This plate carries a truck's two forks and slides sideways on the carriage behind it. Sizes are from its middle and its lower edge.

- Forks: ISO 2328 class 2A, hooked over a plate 407 high; lips 16 thick, bevelled 20° behind; 15 mm latch pins. They work at ±245 and can be moved.
- Upper hooks, 120 long, are welded behind at ±160, 350 up. Lower hooks: M8 screws at ±144 and ±176, 34.6 up.
- Cylinder stud: 30 mm, welded in at 136 left, 169 up.
- Backrest posts are welded to both ends.
- Camera: M5 at ±48, 84 up; visor: M5 at ±30, 141 up; lead through the middle, 24 up.
- Grease nipples: M6 at ±105, 54 up.
- Width: at most 740, to pass between the truck's legs.
- Load: 1,600 kg, 600 ahead of the forks' 40 mm shanks.
- 200 a year.

The load tips the forks and pulls at the plate's upper edge: 15.7 kN × 0.65 m / 0.4 m = 25.5 kN, or about 12.8 per fork. A 20 mm plate of S355 takes that, since the upper hooks end only 25 mm inboard of the forks' middles.

The plate is 690 mm wide and 407 high, laser-cut with its notches and the two large holes, for the stud and the lead. The twelve threaded holes are too small for a clean laser cut in 20 mm plate, so they are drilled from the solid and tapped. A laser cuts square edges, so both lips are milled afterwards: a 20° bevel, 11 mm high on the rear face, leaves the 16 mm that the fork hooks need.

Ten notches in the upper edge, 16 wide and 13 deep, take the latch pins. At a pitch of 70 mm, one falls at ±245 on each side. M12 holes at ±320, 369 up, take screws that stop a fork from sliding off the end.

The stud's hole is 30.5 mm. Edges on the front and round the outline get a 0.25 mm chamfer, because hands move the forks along them.

CAD program (FreeCAD, mm):

```python
"""Fork plate. Its upper and lower edges are bevelled behind, to the lips on which the forks' hooks seat.

x runs to the left from the plate's middle, y up from the floor, with the lower edge at y = 81, and z forward from the rear face.
"""

import math
import FreeCAD as App
import Part
from FreeCAD import Vector

CUT_PLAY = 0.5
EDGE_BREAK = 0.25  # cut edges that lie open to the hand are dressed with flap disc and hand countersink before welding and coating
FORK_Z = 5
PLATE_H = 407
PLATE_LIFT = 76
PLATE_T = 20
LIP_T = 16
LIP_ANGLE = 20
NOTCH_W = 16
NOTCH_H = 13
LIP_TAN = math.tan(math.radians(LIP_ANGLE))
LIP_H = (PLATE_T - LIP_T) / LIP_TAN
PLATE_Z = FORK_Z + PLATE_LIFT
PLATE_HALF = 345
PLATE_TOP = PLATE_Z + PLATE_H
NOTCH_PITCH, FORK_STOP_AT = 70, (320, 450)
SLIDE = 0.4
SLIDE_PAD_W = 20
CARRIAGE_Z = (125, 425)
HOOK_Y = 160
LOW_HOOK_T = 18
HOOK_PITCH = 32
LOW_NIPPLE_Y = 105
HOOK_SCREW_Z = CARRIAGE_Z[0] - SLIDE - LOW_HOOK_T / 2
SHIFT_RAM_AT = (-456, 250)
SHIFT_EYE_Y = 136
SHIFT_SPIGOT = 30
CAMERA_Z = 165
CAMERA_PITCH = 96
VISOR_Z = 222
VISOR_PITCH = 60
SIDES = (-1, 1)  # right, left


def grid(centre, pitch):
    """Four places at the corners of pitch, or two if one pitch is 0."""
    return sorted({(centre[0] + u * pitch[0] / 2, centre[1] + v * pitch[1] / 2) for u in SIDES for v in SIDES})


def area(x0, x1, y0, y1, radius=0):
    """A block as thick as the plate, with its upright edges rounded to radius."""
    block = Part.makeBox(x1 - x0, y1 - y0, PLATE_T, Vector(x0, y0, 0))
    if radius:
        upright = [e for e in block.Edges if abs(e.CenterOfMass.z - PLATE_T / 2) < 0.01]
        block = block.makeFillet(radius, upright)
    return block


def circles(centres, diameter):
    """Cylinders through the plate at centres."""
    return [Part.makeCylinder(diameter / 2, PLATE_T, Vector(x, y, 0)) for x, y in centres]


PAD_Z = (CARRIAGE_Z[1] - SLIDE_PAD_W / 2, CARRIAGE_Z[0] + SLIDE_PAD_W / 2)

plate = area(-PLATE_HALF, PLATE_HALF, PLATE_Z, PLATE_TOP)
cuts = []
for k in range(-4, 6):  # notches for the fork latches
    y = (k - 0.5) * NOTCH_PITCH
    cuts.append(area(y - NOTCH_W / 2, y + NOTCH_W / 2, PLATE_TOP - NOTCH_H, PLATE_TOP + NOTCH_H, 2))
cuts += circles([(SHIFT_EYE_Y, SHIFT_RAM_AT[1])], SHIFT_SPIGOT + CUT_PLAY)
cuts += circles([(s * FORK_STOP_AT[0], FORK_STOP_AT[1]) for s in SIDES], 12)
cuts += circles([*grid((0, CAMERA_Z), (CAMERA_PITCH, 0)), *grid((0, VISOR_Z), (VISOR_PITCH, 0))], 5)
cuts += circles([p for s in SIDES for p in grid((s * HOOK_Y, HOOK_SCREW_Z), (HOOK_PITCH, 0))], 8)
cuts += circles([(s * LOW_NIPPLE_Y, PAD_Z[1]) for s in SIDES], 6)  # grease for the lower pads
cuts += circles([(0, PLATE_Z + 24)], 20)  # the camera's lead
plate = plate.cut(cuts).removeSplitter()

bevels = []
for edge, inward in ((PLATE_Z, 1), (PLATE_TOP, -1)):
    corners = [(edge, 0), (edge + inward * LIP_H, 0), (edge, PLATE_T - LIP_T), (edge, 0)]
    profile = Part.Face(Part.makePolygon([Vector(-PLATE_HALF, y, z) for y, z in corners]))
    bevels.append(profile.extrude(Vector(2 * PLATE_HALF, 0, 0)))
plate = plate.cut(bevels).removeSplitter().Solids[0]

front = [e for e in plate.Edges if e.CenterOfMass.z > PLATE_T - 0.01]  # with the mouths of its holes
rim = [e for e in plate.Edges if abs(e.CenterOfMass.x) > PLATE_HALF - 0.01]
rim += [e for e in plate.Edges if not PLATE_Z + 0.01 < e.CenterOfMass.y < PLATE_TOP - 0.01]
sloping = [e for e in plate.Edges if abs(e.CenterOfMass.z - (PLATE_T - LIP_T) / 2) < 0.01]
plate = plate.makeChamfer(EDGE_BREAK, front + rim + sloping)

result = plate
Part.show(result)
```
